Two rods keep a robot's tool level. They meet at the elbow on a plate that swings freely on the elbow axis and never tilts. Design that plate.

Origin: elbow axis, in the plane where the rods' pins seat.
- Rear rod pin 71 behind and 64 above; front rod pin 28 ahead and 44 above. Both positions must match those on shoulder and wrist closely.
- Pins: Ø8 shank 2 mm long, then M6, reaching 9.8 mm in.
- Pivot: Ø17 shaft with two flanged ball bearings 17x26x5, flange Ø28 x 1. The shaft's shoulder lies 18 mm behind the pin plane; the upper arm's face lies 22 mm behind it. Four M4 cap screws on a 46 mm circle hold the shaft's flange to the arm; their Ø7 heads reach to 15 mm behind the pin plane and turn with the arm.
- Each rod pulls with about 170 N, some 10 mm in front of the pin plane.
- A 5 mm cable clip with an M4 screw may be added.
- Light: it rides on the arm. 200 a year.

Two thicknesses are wanted. The pins need 10 mm: a Ø8 seat 3 mm deep that takes the shear, then 7 mm of M6 thread. The pivot wants more, because the rods pull beside the plate and try to tip it.

So a Ø36 boss rises to 17 mm toward the arm. It stays 1.5 mm inside the ring of screw heads, and the 10 mm plate passes 5 mm in front of them. With one bearing's flange it fills the 18 mm to the shaft's shoulder. The bearings then stand 14 mm apart. A pull of 170 N, 18.5 mm from their middle, loads each with about 225 N of tipping force, so both rods together with 450 N at most, besides up to 170 N of direct pull.

I mill it from aluminium plate. The bearings' bore and both pin seats are cut in one set-up, since their spacing decides how level the tool stays. The outline runs from hub to the two eyes and fills the space between, which leaves room for an M4 clip thread near the top edge.

The model, in CadQuery:

```python
"""Elbow plate."""

import math
import cadquery as cq


def polar(r, angle, about=(0, 0)):
    return about[0] + r * math.cos(math.radians(angle)), about[1] + r * math.sin(math.radians(angle))


GUIDE_D, GUIDE_DEPTH, GUIDE_LEAD = 8, 3, 0.2  # the bored seat ahead of a rod pin's thread; the pin stays off its floor

REAR_PIN, FRONT_PIN = (-71, 64), (28, 44)  # short sides of the two levelling parallelograms
EDGE = 1  # chamfer round the links
SMALL_LEAD = 0.3  # lead-in of thin seats and spigots

PLATE_BEARING_SEAT = 26 - 0.018  # F6803ZZ, off the middle of its seat's tolerance
PIN_THREAD = 6
CLIP_THREAD = 4
LEVER_T, LEVER_EYE_R, LEVER_BROW_R, LEVER_HUB_R = 10, 10, 35, 22  # the elbow plate
LEVER_BOSS_D, LEVER_H = 36, 17
LEVER_CHEEKS = (56, 28)  # heights at which its rear and front edges turn in toward the hub
LEVER_CLIP = (-21, 63)


def belt(*corners):
    """The outline that is drawn taut round circles (x, y, r), anticlockwise."""
    runs = []
    for (xa, ya, ra), (xb, yb, rb) in zip(corners, corners[1:] + corners[:1]):
        out = math.degrees(math.atan2(yb - ya, xb - xa) - math.acos((ra - rb) / math.hypot(xb - xa, yb - ya)))
        runs.append((polar(ra, out, (xa, ya)), polar(rb, out, (xb, yb))))
    outline = cq.Workplane("XY").moveTo(*runs[0][0])
    for (_, b), (c, _) in zip(runs, runs[1:] + runs[:1]):
        outline = outline.lineTo(*b).tangentArcPoint(c, relative=False)
    return outline.close()


def elbow_plate_outline():
    top, front = REAR_PIN[1] + LEVER_EYE_R, FRONT_PIN[0] + LEVER_EYE_R + 1
    return belt((0, 0, LEVER_HUB_R), (front - LEVER_EYE_R, LEVER_CHEEKS[1], LEVER_EYE_R), (front - LEVER_BROW_R, top - LEVER_BROW_R, LEVER_BROW_R),
                (*REAR_PIN, LEVER_EYE_R), (REAR_PIN[0], LEVER_CHEEKS[0], LEVER_EYE_R))


plate = elbow_plate_outline().extrude(LEVER_T).faces("|Z").edges().chamfer(EDGE)
plate = plate.union(cq.Workplane("XY").circle(LEVER_BOSS_D / 2).extrude(LEVER_H))

# Bearing seat, with a lead-in at both ends
plate = (
    plate.moveTo(0, 0).circle(PLATE_BEARING_SEAT / 2).cutBlind(LEVER_H)
    .edges("%CIRCLE").filter(lambda e: abs(e.radius() - PLATE_BEARING_SEAT / 2) < 1e-4)
    .chamfer(SMALL_LEAD)
)

# Threads behind a bored seat, which locates a pin and takes its shear
plate = (
    plate.pushPoints([REAR_PIN, FRONT_PIN]).circle(PIN_THREAD / 2).cutBlind(LEVER_T)
    .pushPoints([REAR_PIN, FRONT_PIN]).circle(GUIDE_D / 2).cutBlind(GUIDE_DEPTH)
    .faces("<Z").edges("%CIRCLE").filter(lambda e: abs(e.radius() - GUIDE_D / 2) < 1e-4)
    .chamfer(GUIDE_LEAD)
)

result = plate.pushPoints([LEVER_CLIP]).circle(CLIP_THREAD / 2).cutBlind(LEVER_T)
```
